- Centre cap under a rotating mop disc of a floor robot. It closes the disc from below and keeps a magnet in.
- Datum: the disc's axis; heights above the floor.
- Disc: three bosses, 4.8 mm across, end at 4.6 mm height on 18 mm radius, 120 degrees apart. They take 2.2 mm screws with heads 4.2 mm across and 1.8 mm high.
- Magnet: 8 mm across, its underside at 3 mm height on the axis. The disc's boss round it, 10.8 mm across, ends there too.
- Mop pad: a ring with a 44 mm hole, which the owner peels off past the cap.
- Nothing may hang lower than 1 mm above the floor.
- Load: up to 3.3 N down through the magnet; 120 rpm.
- Always wet, with mild detergent.
- 200,000 a year.

Between the magnet's underside at 3 mm and the limit at 1 mm there are only 2 mm, so the cap is a thin plate. It is ABS, which doesn't mind water, injection moulded and gated at its rim.

The plate runs from 1.4 to 3 mm height and bears on magnet and boss. At 1.6 mm thick it carries 3.3 N easily.

The outside is 43 mm, which leaves 0.5 mm all round to the pad's hole. A rim turned up to 4 mm stiffens the edge and fills the hole's side. The lower edge is bevelled by 0.8 mm, so the pad slips past and sills don't catch.

The screw heads need depth that the plate lacks. Each sits in a pocket whose floor is at 3 mm, and a boss above carries on to 4.6 mm, so 1.6 mm of plastic is clamped. The heads end at 1.2 mm, 0.2 mm below the plate but within the limit. Shallow grooves mark the underside.

The part in CadQuery (millimetres):

```python
"""Mop cap."""

import math
import cadquery as cq

CLEAR_S = 2.5
CAP_D = 43
CAP_SCREW_R = 18

MOP_SCREWS = [
    (CAP_SCREW_R * math.cos(math.radians(120 * k)), CAP_SCREW_R * math.sin(math.radians(120 * k)))
    for k in range(3)
]

cap = (
    cq.Workplane("XZ")
    .polyline([
        (0, 1.4),
        (CAP_D / 2 - 0.8, 1.4),
        (CAP_D / 2, 2.2),
        (CAP_D / 2, 4),
        (CAP_D / 2 - 1.6, 4),
        (CAP_D / 2 - 1.6, 3),
        (0, 3),
    ])
    .close()
    .revolve(360, (0, 0), (0, 1))
)
cap = cap.union(cq.Workplane("XY", origin=(0, 0, 3)).pushPoints(MOP_SCREWS).circle(6.8 / 2).extrude(1))
cap = cap.union(cq.Workplane("XY", origin=(0, 0, 4)).pushPoints(MOP_SCREWS).circle(5 / 2).extrude(0.6))

underside = cq.Workplane("XY", origin=(0, 0, 1))
cap = (
    cap
    .cut(underside.circle(15.2 / 2).circle(13.6 / 2).extrude(0.7))
    .cut(underside.polarArray((7 + CAP_SCREW_R) / 2, 0, 360, 3).rect(CAP_SCREW_R - 7, 1.4).extrude(0.7))
    .cut(underside.pushPoints(MOP_SCREWS).circle(4.6 / 2).extrude(2))
    .cut(underside.pushPoints(MOP_SCREWS).circle(CLEAR_S / 2).extrude(4))
)

result = cap
```
